Between the drone's battery and the metal plate that it stands on we want something soft, 200 a year. The pack weighs 4.2 kg, has a soft-edged case 135 x 195 mm, and is strapped down and changed many times a day.

Datum is the middle of the plate's top face. The plate is 132 x 190 mm with 10 mm corners and two openings, 90 x 50, centred at y ±33.6. It lies in a well 146 x 206. Four M5 button-head screws hold it at x ±45 and y ±78. Their heads are 9.5 mm across and 2.75 high, and each may sit up to 2.5 mm off its place. They must never touch the pack.

Landings can reach three times the pack's weight. It gets damp.

The screw heads are the danger here: a lithium pack must not rest on steel. The pad is 6 mm of foam, so 3.25 mm remain between a head and the pack before the foam is squeezed.

It has the plate's own outline, 132 x 190 with 10 mm corners. Beside the plate's openings some 15,500 mm² carry the load, and a landing at three times the weight presses with 124 N, about 8 kPa. The straps add to this: two of them, each pulled to 100 N and drawing down at both sides, give another 400 N, so about 34 kPa in all. Soft upholstery foam gives way by more than half under that and would let the pack down on the heads. The pad must therefore be closed-cell EPDM sponge that takes at least 35 kPa to squeeze by a quarter: it then yields 1.5 mm at most, 1.75 mm remain over the heads, and it doesn't soak up the damp.

Four 14 mm holes take the heads. At worst a head sits 2.5 mm off and reaches 7.25 mm from the nominal centre, so it squeezes the hole's edge by a quarter of a millimetre, which the sponge allows.

At this volume it is cut by laser from sheet and needs no die. It is stuck to the plate, so it stays put when the pack is pulled out.

The model, in OpenSCAD:

```openscad
// Battery pad.

$fn = 96;

TRAY = [132, 190];
PAD_T = 6;
TRAY_HOLES = [for (x = [-45, 45], y = [-78, 78]) [x, y]];
eps = 0.01;

module holes(d, places, z0, z1) {
    for (p = places)
        translate([p[0], p[1], min(z0, z1) - eps])
            cylinder(d = d, h = abs(z1 - z0) + 2 * eps);
}

// A rectangle with round corners.
module pad(size, radius) {
    offset(r = radius)
        square([size[0] - 2 * radius, size[1] - 2 * radius], center = true);
}

difference() {
    linear_extrude(PAD_T) pad(TRAY, 10);
    holes(14, TRAY_HOLES, 0, PAD_T);
}
```
